Inside a plug-in surge cartridge, one frame must hold the surge pack and its two disconnectors.

Datum: floor of the bay it plugs into, pole centre, rail centre line.
- Pack: two 41 x 35 mm discs with plates, 8 mm thick, centred 25.5 mm forward; sealed with resin poured from the left.
- Hood: inside 15.8 mm wide at the rear, 14.8 mm at the front; its shoulders push at 55.2 mm. It has catch openings 5.4 mm wide, top and bottom, 2.2 to 4.6 mm forward.
- Blades, 1 mm thick, leave rearwards at +6.5 and −19.6 mm.
- Two sliders, 7 mm wide, centred 40.4 mm forward, each move 6 mm outwards, one up and one down; each spring pushes 6.5 N. Their stalks' outer edges start at ±3.8 mm.
- Tabs 6.7 mm wide cross from pack to sliders at ±10.75 mm. Each is soldered there to a copper arm from the upper blade; a tripping slider throws its arm outwards.
- A signal pin, 2 mm high, slides through the rear plate at rail centre height, 4.8 to 6.3 mm right of the pole centre. Its spring stands 20.5 mm forward and pushes it rearwards.
- A tripped slider must uncover a red surface.
- A key enters a 2.7 mm base slot at −9 mm.

275 V, 6 kV impulses; 240,000 a year.

The width has to serve both the pack and the moving parts, so a 0.9 mm partition divides the frame. On its left is a pocket for the pack, open at the side for pouring; on its right are the slider guides. Both sides release sideways from the tool.

The material is red PA6-GF30 V0. The 1 mm front wall is then the warning surface itself, with no label or paint.

Both springs stand on one 1 mm rib at the middle. Their 6.5 N forces oppose each other there and hardly load the rest. Ribs at ±9.8 mm stop the stalks after 6 mm. The slider slot is 7.3 mm wide, giving 0.15 mm a side.

Narrow slots let the two tabs through the partition, and others let the blades out at the rear. Barbs 5 mm wide, at top and bottom of the rear plate, snap into the hood. The coding key is 2 mm high and reaches 4 mm beyond the bay floor.

The part in CadQuery (millimetres):

```python
"""Carrier. The origin lies 13 mm behind the bay floor, at pole centre and rail centre line; forward is -y, right +x, up +z."""

import math
import cadquery as cq

DRAFT = 0.6
FLOOR = -13
PLAY = 0.2
BLADE_X = (-3, 3)
BLADE_T = 1
LINE_Z = 6.5
EARTH_Z = -19.6
SNAP_Y, SNAP_W = (-17.4, -15.2), 5
SIDE, PARTITION, PLATE_Y, FIELD_Y = 7.35, (1.5, 2.4), (-14.6, -13.2), (-68.2, -67.2)
DISC_L = 41
DISC_H = 35
DISC_Y = -38.5
DISC_PLAY = 0.4
EAR_Z = (3, 10)
TAB_Y = (-66.9, -60.2)
TAIL_Y = (-28, -21.5)
TAIL_X = (-1.1, 4.5)
ARM_Z = 11
POST_Y, POST_Z = -15.9, 5
SLIDER_Y = -53.4
SLIDER_W = 7
SLIDER_END = 10.1
TRIP = 6
STALK_X = 3.6
STALK_Z = (1, 3.8)
SPRING_SEAT = 0.5
PIN_X = (4.8, 6.3)
PIN_W = 2
PIN_SEAT = -33.5
CODE_Z = -9


def rect(u0, u1, v0, v1):
    return [(u0, v0), (u1, v0), (u1, v1), (u0, v1)]


def about(middle, size):
    return middle - size / 2, middle + size / 2


def flip(outline, way=-1):
    return [(u, way * v) for u, v in outline]


def prism(outline, start, end, taper=DRAFT):
    """Extrudes a convex outline from start to end along x; it narrows by the draft."""
    return cq.Workplane("YZ", origin=(start, 0, 0)).polyline(outline).close().extrude(end - start, taper=taper)


def pocket(front, wall, start, end, taper=DRAFT):
    """Block round the varistors and the earth electrode's tail."""
    rim, rear = DISC_H / 2 + DISC_PLAY + wall, DISC_Y + DISC_L / 2 + DISC_PLAY + wall
    tail, low = TAIL_Y[0] - DISC_PLAY - wall, EARTH_Z - BLADE_T / 2 - PLAY - wall
    discs = prism(rect(front, rear, -rim, rim), start, end, taper)
    return discs.union(prism(rect(tail, rear, low, 0), start, end, taper))


def make_carrier():
    # Varistors lie left of the partition, disconnectors right; the front wall is the red field
    left, right = PARTITION
    front, post, end = DISC_Y - DISC_L / 2 - DISC_PLAY, about(POST_Y, BLADE_T + 0.3), STALK_Z[1] + TRIP
    plate = [
        rect(*PLATE_Y, -19, 19),
        [(PLATE_Y[1], 19.75), (-17.5, 19.7), (-17.5, 18.3), (PLATE_Y[1], 18.3)],
        [(PLATE_Y[1], -17.9), (-17.5, -17.9), (-17.5, -21.7), (PLATE_Y[1], -21.75)],
        rect(post[1], PLATE_Y[0] + 0.5, -POST_Z + PLAY, POST_Z - PLAY),  # takes the line blade's pull
    ]

    carrier = (
        pocket(FIELD_Y[0], 1.05, left, right, taper=0)
        .union(prism(rect(post[0], PLATE_Y[0] + 0.5, -18.5, 18.5), left, right, taper=0))
        .cut(prism(rect(post[0], PLATE_Y[0] + 0.1, -POST_Z - 0.3, LINE_Z + 0.7), left, right, taper=0))
        .union(pocket(FIELD_Y[0], 1.05, left, -SIDE))
    )
    for way in (1, -1):
        for outline in plate:
            carrier = carrier.union(prism(outline, left, way * (SIDE + 0.4)))
        for root, tip in ((19.5, 20.3), (-21.5, -22.25)):  # barbs
            barb = [(SNAP_Y[0], root), (SNAP_Y[1] - 0.5, tip), (SNAP_Y[1], tip), (SNAP_Y[1], root)]
            carrier = carrier.union(prism(barb, left, way * SNAP_W / 2))

    # The cavity is widest at its open side
    flare = (left + SIDE) * math.tan(math.radians(DRAFT))
    carrier = (
        carrier.cut(pocket(FIELD_Y[1] - flare, flare, -SIDE, left))
        .union(prism(rect(front - 1, front, *about(0, 2 * EAR_Z[0] - 1)), left, -SIDE))
        .union(prism(rect(*about(SLIDER_Y, SLIDER_W + 2), -end, end), right, STALK_X - PLAY, taper=0))  # guide and stops of the sliders
    )
    for way in (1, -1):
        stop = flip(rect(*about(SLIDER_Y, SLIDER_W + 5.8), end, ARM_Z - PLAY), way)
        carrier = carrier.union(prism(stop, right, PIN_X[0] - PLAY, taper=0))
    carrier = (
        carrier.cut(prism(rect(*about(SLIDER_Y, SLIDER_W + 0.3), -ARM_Z, ARM_Z), right, SIDE, taper=0))
        .union(prism(rect(*about(SLIDER_Y, SLIDER_W + 1), -SPRING_SEAT, SPRING_SEAT), right, SIDE))  # seats of the springs
        .union(prism(rect(PIN_SEAT - 1.2, PIN_SEAT, -1.95, 1.95), right, SIDE))
    )
    for way in (1, -1):
        catch = flip(rect(SLIDER_Y, PLATE_Y[0] + 0.5, SLIDER_END + TRIP + 1.1, 18.5), way)  # catches the arm
        slot = flip(rect(TAB_Y[0] - PLAY, TAB_Y[1] + PLAY, ARM_Z - 0.9, ARM_Z), way)
        carrier = carrier.union(prism(catch, right, SIDE)).cut(prism(slot, left, right, taper=0))
    for y, z, high, start, stop in (
        (PLATE_Y[0], LINE_Z, 1.4, 8, BLADE_X[0] - 0.1),
        (TAIL_Y[0], EARTH_Z, 1.45, -8, TAIL_X[1] + 0.1),
        (post[1], 0, PIN_W + 0.4, 8, PIN_X[0] - 0.15),
    ):
        carrier = carrier.cut(prism(rect(y - 0.3, FLOOR + 0.1, *about(z, high)), start, stop))
    return carrier.union(prism(rect(PLATE_Y[0] + 0.5, FLOOR + 4, *about(CODE_Z, 2)), left - 1, right + 1, taper=0))  # coding key


result = make_carrier()
```
